- Tells a fixed switch when a stacker's steering handle is in its driving range.
- Datum: the handle's pivot. Upright is 0°; the handle folds forward to 75°.
- Travel is allowed from 15 to 65° only. There the part must cover the switch; elsewhere it must leave it free.
- The switch is inductive and senses steel up to 3 mm away. The middle of its face is 45.5 mm from the pivot, 30° below the level, to the rear, and looks at the pivot.
- The handle is a 60 mm square steel tube with 6 mm walls. It ends 25 below the pivot, and the switch lies in line with one of its side walls.
- A fixed face lies 50 below the pivot.
- The handle turns between two fixed steel cheeks, each 1.5 mm outside a side wall of the tube.
- No load. 150 a year.

The switch needs steel in front of it over 50° of fold, so the part is a sector of a disc about the pivot. With the handle upright it runs from 45 to 95° below the level. Folding by 15° brings its first edge to the switch, and at 65° its last edge leaves.

A radius of 44 mm leaves a gap of 1.5, half the switch's range, so play in the pivot neither loses the signal nor lets the parts touch. It also clears the fixed face below by 6 mm.

Only the part of the sector below the tube's end is needed. It is cut off straight there, 25 mm under the pivot, which leaves an edge 27 mm long to weld to the tube's side wall. At 6 mm it is as thick as that wall and lies flush with it. The weld goes on the inner face only, as a bead outside could scrape the cheek 1.5 mm away.

Laser-cut S235 suits both the weld and the inductive switch. The two radial edges set the switching angles, and the cut places them without machining.

CAD program (build123d, mm):

```python
"""Tiller cam. Welded under the arm's near wall and drawn about its pivot; it covers the fold switch in the drive zone only."""

import math
from build123d import *

CAM_R, CAM_T, DRIVE_ZONE = 44, 6, (15, 65)  # folded less or more than this, the tiller cuts travel and sets the brake (ISO 3691-1)
SWITCH_ANGLE = -30
ARM_Z0 = 912
PIVOT = (55, 937)


def polar(radius, angle):
    return radius * math.cos(math.radians(angle)), radius * math.sin(math.radians(angle))


def outline(points):
    """A face through corners (x, y), or (x, y, radius) where they are rounded."""
    corners, edges = [], []
    for k, point in enumerate(points):
        p, before, after = (Vector(*points[i % len(points)][:2]) for i in (k, k - 1, k + 1))
        if len(point) < 3 or not point[2]:
            corners.append([p])
            continue
        u, v = (before - p).normalized(), (after - p).normalized()
        half = math.radians(u.get_angle(v)) / 2
        reach = point[2] / math.tan(half)
        corners.append([p + u * reach, p + (u + v).normalized() * (point[2] / math.sin(half) - point[2]), p + v * reach])
    for corner, following in zip(corners, corners[1:] + corners[:1]):
        if len(corner) == 3:
            edges.append(Edge.make_three_point_arc(*corner))
        if (corner[-1] - following[0]).length > 1e-6:
            edges.append(Edge.make_line(corner[-1], following[0]))
    face = Face(Wire(edges))
    return face if face.normal_at().Z > 0 else -face


def span(u0, u1, v0, v1, radius=0):
    return outline([(u0, v0, radius), (u1, v0, radius), (u1, v1, radius), (u0, v1, radius)])


with BuildPart() as cam:
    with BuildSketch():
        add(outline([(0, 0), *[polar(2 * CAM_R, SWITCH_ANGLE - fold) for fold in DRIVE_ZONE]]))
        Circle(CAM_R, mode=Mode.INTERSECT)
        add(span(-CAM_R, CAM_R, ARM_Z0 - PIVOT[1], CAM_R), mode=Mode.SUBTRACT)
    extrude(amount=CAM_T)

result = cam.part
```
